A bell crank at each front corner of a mower lifts the cutting deck when its upper end is pushed.

Positions are from the pivot, rearward and up, with the deck at a middle height.

- Pivot: a pressed-in bush, 16 mm outside.
- Deck pin, 11.9 mm: at 151, −131. The pin ends in the crank and must be locked there against turning and sliding. It has a 3.2 mm cross hole 3.2 mm from the crank's inboard face, pointing 20° above rearward.
- Push-rod pin, 9.9 mm: at 50, 66. The rod pushes 23 mm outboard of the crank's middle. A second plate, 31.5 mm outboard of the crank, holds the pin's far end; the cross tube and a bridge, both welded, join that plate to the crank.
- A 22 mm cross tube, welded in, joins the two cranks: at 30, 107.
- Loads at the deck pin, jolts included: 210 N down, and 150 N sideways on a 45° bank.
- The crank swings 47° in all.
- Wet grass and mud; 1,000 a year, and one piece should do for left and right.

The second plate and the cross tube take up the push rod's offset. Of the other forces, all but one lie in the crank's plane or close to it, so a flat plate does the job. The sideways force sets its thickness. Just outside the bush, 17 mm from the pivot, the arm is about 33 mm wide. In 6.35 mm plate, 150 N × 183 mm gives 122 MPa there, and the downward load adds 32. S235 carries the sum of 154 MPa; a 4.76 mm plate would see about 260 and yield.

The outline is a band wrapped round each hole: 17 mm radius at the pivot, 14 at the deck pin, 13 at the push rod and 17.5 round the tube. The laser cuts it whole. The bush's and deck pin's seats are then reamed, since they need a true fit. The push-rod hole is 10.3 mm and the tube's 22.3.

To lock the deck pin, a 3 mm hole is drilled edgewise through the eye, in the middle of the thickness, for a spring pin. Being flat, the crank can be turned over for the other side.

The part in OpenSCAD (millimetres):

```openscad
// Front crank.

$fn = 96;

LEVER_T = 6.35;
ARM = [151, -131];  // from a pivot to its deck pin
LINK = [50, 66];  // to the push rod's pin
TUBE_AT = [30, 107];  // to the cross tube
CROSS_TUBE_D = 22;
PIN_D = 12;
LINK_PIN_D = 10;
BUSH_D = 16;
// a spring pin through the arm's eye holds the deck pin
ARM_EYE_R = 14;
SPRING_PIN_D = 3;
SPRING_PIN_LEAN = 20;

// The outline of a band laid round circles [x, y, r].
module wrap(circles) {
    hull()
        for (c = circles)
            translate([c[0], c[1]])
                circle(c[2]);
}

// A bell crank about its pivot: the arm that carries the deck, and the lever round the circles given.
module crank_outline(lever) {
    difference() {
        union() {
            wrap([[0, 0, 17], [ARM[0], ARM[1], ARM_EYE_R]]);
            wrap(lever);
        }
        circle(d = BUSH_D);
        translate(ARM)
            circle(d = PIN_D);
        translate(LINK)
            circle(LINK_PIN_D / 2 + 0.15);
    }
}

difference() {
    linear_extrude(LEVER_T)
        difference() {
            crank_outline([[0, 0, 17], [LINK[0], LINK[1], 13], [TUBE_AT[0], TUBE_AT[1], 17.5]]);
            translate(TUBE_AT)
                circle(CROSS_TUBE_D / 2 + 0.15);
        }
    translate([ARM[0], ARM[1], LEVER_T / 2])
        rotate([0, 90, SPRING_PIN_LEAN])
            cylinder(d = SPRING_PIN_D, h = 3 * ARM_EYE_R, center = true);
}
```
